The deck of a robot carriage has a round opening above its drive pinion, used to fit the pinion and to inspect it. The opening needs a lid; 100 a year.
- Opening: 104 mm bore through a 30 mm steel deck, with a small lead-in chamfer.
- Four M6 threads, 14 mm deep, on a 119 mm circle around it.
- The drive's highest point stays 44 mm below the deck's top.
- Clamping screws for the drive sit nearby; keep within 74 mm of the opening's centre.
- One M10 screw of a guide block is sunk in the deck's top, in a counterbore 18 mm wide and 13 mm deep, centred 60.4 mm from the opening's centre. The counterbore cuts 0.6 mm into the opening's wall.
- Welding spatter and grinding dust fall on it. It carries no load beyond a dropped tool.
- It is taken off by hand at service and must go back without fuss.

A lid that finds its own place is quickest to refit. This one has a 4 mm spigot of 103.7 mm diameter, which drops into the 104 mm bore and centres the lid; a turn by hand then brings the screw holes over their threads. A 1 mm chamfer leads it in. The spigot also puts a step in the path of dust.

The flange is 146 mm across, so it reaches 21 mm past the bore all round, covers the screw circle and still ends 1 mm inside the allowed radius. At 8 mm thick it stands up to a dropped tool.

The guide block screw's counterbore sets the flange's size. It reaches 60.4 + 9 = 69.4 mm from the centre. A flange of 134 mm would cover the screw circle but reach only 67 mm, so a crescent 2.4 mm wide would stay open, and dust could pass the screw's head and the cut in the wall and fall on the drive. At 73 mm radius the flange covers the counterbore with 3.6 mm to spare.

With so little load, strength does not choose the metal. Aluminium 6061-T6 turns fast from a sawn disc and is light to lift off. The four 6.6 mm holes are drilled in a jig, and the lid is powder coated.

The part in CadQuery (millimetres):

```python
"""Pinion cover."""

import cadquery as cq

LEAD_IN = 0.5
HATCH_D, HATCH_T, HATCH_BORE, HATCH_SPIGOT, HATCH_PLAY, HATCH_CIRCLE = 146, 8, 104, 4, 0.3, 119  # wide enough to cover a block screw's counterbore
M6_CLEAR = 6.6

result = (
    cq.Workplane("XY")
    .circle(HATCH_D / 2)
    .extrude(HATCH_T)
    .union(cq.Workplane("XY").circle((HATCH_BORE - HATCH_PLAY) / 2).extrude(-HATCH_SPIGOT))
    .faces("<Z or >Z")
    .edges()
    .chamfer(2 * LEAD_IN)
    .faces(">Z")
    .workplane(origin=(0, 0, 0))
    .polarArray(HATCH_CIRCLE / 2, 45, 360, 4)
    .hole(M6_CLEAR)
)
```
